To keep the gripper's jaws parallel, every finger has a pair of guiding plates beside its driven ones. Design that guiding plate. It hangs between two 6 mm pins, 112 mm apart, one in the palm and one in the finger, and nothing else touches it. The pins are held by clips outside the plates.

The driven plate moves in the same plane and stays parallel. With the jaws shut its edge is 10.8 mm from the line between your pins. With them wide open its tail comes to 10.1 mm, beside the palm's pin.

Expect up to 700 N along the plate, push or pull. Rain, grit and the odd knock. We need 240 a year.

With a free pin at each end the plate can only be pushed or pulled, so it needs no depth in the middle: a straight bar with round ends is enough. It is laser-cut from 4 mm 7075 and anodised, and both 6 mm holes are reamed in a jig so that all plates have the same 112 mm.

The width is 14 mm. Beside a pin that leaves 4 × (14 - 6) = 32 mm², so 700 N make 22 MPa. Under push it would buckle sideways at π² × 71,700 × 75 / 112² = 4.2 kN, six times the load. Half the width is 7 mm, which leaves 3.8 to the driven plate when the jaws are shut and 3.1 when they are wide open.

The part in build123d (millimetres):

```python
"""Inner link."""

import math
from functools import cache
from build123d import *

def polar(radius, angle, centre=(0, 0)):
    return centre[0] + radius * math.cos(math.radians(angle)), centre[1] + radius * math.sin(math.radians(angle))


LINK = 112
LINK_R = 8
LINK_THICK = 4
PIN_D = 6
CENTRE, CUT, ADD = ((0, 0),), Mode.SUBTRACT, Mode.ADD


def wrapped(*circles):
    """What a string stretched round the circles (x, y, radius) encloses; they are given anticlockwise."""
    spans = []
    for a, b in zip(circles, circles[1:] + circles[:1]):
        out = math.degrees(math.atan2(b[1] - a[1], b[0] - a[0]) - math.acos((a[2] - b[2]) / math.dist(a[:2], b[:2])))
        spans.append((polar(a[2], out, a), polar(b[2], out, b), out))
    with BuildSketch() as sketch:
        with BuildLine():
            for (start, end, out), (following, _, onward), circle in zip(spans, spans[1:] + spans[:1], circles[1:] + circles[:1]):
                Line(start, end)
                ThreePointArc(end, polar(circle[2], out + (onward - out) % 360 / 2, circle), following)
        make_face()
    return sketch.sketch


def slab(sketch, z0, z1, on=Plane.XY, mode=ADD):
    extrude(on.offset(min(z0, z1)) * sketch, amount=abs(z1 - z0), dir=on.z_dir, mode=mode)


def rod(d, z0, z1, at=CENTRE, on=Plane.XY, mode=ADD):
    with Locations(*[on.location * Pos(x, y, (z0 + z1) / 2) for x, y in at]):
        Cylinder(d / 2, abs(z1 - z0), mode=mode)


def hole(d, z0, z1, at=CENTRE, on=Plane.XY):
    rod(d, z0, z1, at, on, CUT)


def stadium(x0, x1, half):
    return wrapped((x0 + half, 0, half), (x1 - half, 0, half))


@cache
def make_inner_link():
    with BuildPart() as link:
        slab(stadium(-LINK_R + 1, LINK + LINK_R - 1, LINK_R - 1), 0, LINK_THICK)
        hole(PIN_D, 0, LINK_THICK, [(0, 0), (LINK, 0)])
    return link.part


result = make_inner_link()
```
